This piece closes the driven end of a brush roller and takes its torque, 0.25 N m in a jam, at 1,250 rpm. From the end face of the roller's core, a hexagonal socket 13.0 across flats runs 8.5 mm inwards; outwards, the housing wall is at 6 mm, where the square socket of an acetal drive gear begins, 6.5 mm wide and 12.6 deep, and a felt washer of bore 9, outside 22 and thickness 4 has to fill the gap before the wall so that hair stays out of the gear's bearing. The user tilts the roller out of the socket by about 10° to clean it, and 60,000 are made a year.

A loose square is the simplest coupling that a user can pull out and put back. It is 6 mm at its root, tapers by 1° a side and enters the gear by only 4 mm, so with over 0.3 mm of play a side it can tilt free. Its thinnest section sees about 250 / (0.208 × 5.7³) = 6.5 MPa in a jam.

Nylon is tough in the corners and wears well against the acetal socket. It is injection moulded.

A hexagon of 13.08 presses into the core, with a tapered tip to start it. The flange, 24 across and 2 thick, backs the felt. A 9 mm boss centres the felt and stops 0.3 short of the wall.

Stepped holes from the inner end follow the outside: 10 mm in the plug, 4.6 in the boss and 2.6 in the square. They avoid thick lumps that would sink.

CAD program (FreeCAD, mm):

```python
"""Roller drive end."""

import FreeCAD as App
import Part
from FreeCAD import Vector
from math import cos, pi, radians, sin, tan

WALL = 2
DRAFT = 1
TROUGH_X = 83
CORE_X = 77
CORE_HEX = 13
PLUG_L = 8
SQUARE = 6
END_R = 12
FELT = (9, 22, 4)


def outline(x, y, z, r):
    """A rectangular wire at height z between two x and two y, with corner radius r."""
    (x0, x1), (y0, y1) = x, y
    up = Vector(0, 0, 1)
    return Part.Wire([
        Part.makeLine(Vector(x0 + r, y0, z), Vector(x1 - r, y0, z)),
        Part.makeCircle(r, Vector(x1 - r, y0 + r, z), up, 270, 360),
        Part.makeLine(Vector(x1, y0 + r, z), Vector(x1, y1 - r, z)),
        Part.makeCircle(r, Vector(x1 - r, y1 - r, z), up, 0, 90),
        Part.makeLine(Vector(x1 - r, y1, z), Vector(x0 + r, y1, z)),
        Part.makeCircle(r, Vector(x0 + r, y1 - r, z), up, 90, 180),
        Part.makeLine(Vector(x0, y1 - r, z), Vector(x0, y0 + r, z)),
        Part.makeCircle(r, Vector(x0 + r, y0 + r, z), up, 180, 270),
    ])


def block(x, y, z, r, draft=DRAFT):
    """A drafted block between two x and two y, with corner radius r."""
    inset = (z[1] - z[0]) * tan(radians(draft))
    top = outline((x[0] + inset, x[1] - inset), (y[0] + inset, y[1] - inset), z[1], r - inset)
    return Part.makeLoft([outline(x, y, z[0], r), top], True, True)


def post(d, z, draft=DRAFT):
    """A drafted round post, or a cored hole, of diameter d at z[0]."""
    height = z[1] - z[0]
    return Part.makeCone(d / 2, d / 2 - height * tan(radians(draft)), height, Vector(0, 0, z[0]))


def hexagon(across, z):
    """A hexagonal wire at height z, with flats facing +x and -x."""
    r = across / 2 / cos(pi / 6)
    points = [Vector(r * cos(pi / 6 + k * pi / 3), r * sin(pi / 6 + k * pi / 3), z) for k in range(6)]
    return Part.makePolygon(points + points[:1])


def both(size):
    return -size, size


def roller_end():
    """Flange and plug that both ends of the roller share; Z points out of the core."""
    flange = Part.makeCylinder(END_R, WALL)
    across = CORE_HEX + 0.08
    plug = Part.Face(hexagon(across, 1 - PLUG_L)).extrude(Vector(0, 0, PLUG_L - 1))
    tip = Part.makeLoft(
        [hexagon(across - 2 * tan(radians(20)), -PLUG_L), hexagon(across, 1 - PLUG_L)], True, True
    )
    return flange.multiFuse([plug, tip]).cut(post(CORE_HEX - 3, (-PLUG_L, 0)))


wall = TROUGH_X - CORE_X
end = roller_end().multiFuse([
    Part.makeCylinder(FELT[0] / 2, wall - 0.3 - WALL, Vector(0, 0, WALL)),
    block(both(SQUARE / 2), both(SQUARE / 2), (WALL, wall + 4), 0.8),
])
end = end.cut(post(4.6, (0, wall - 2)))
end = end.cut(post(2.6, (wall - 2, wall + 2.5)))

result = end.removeSplitter()
Part.show(result)
```
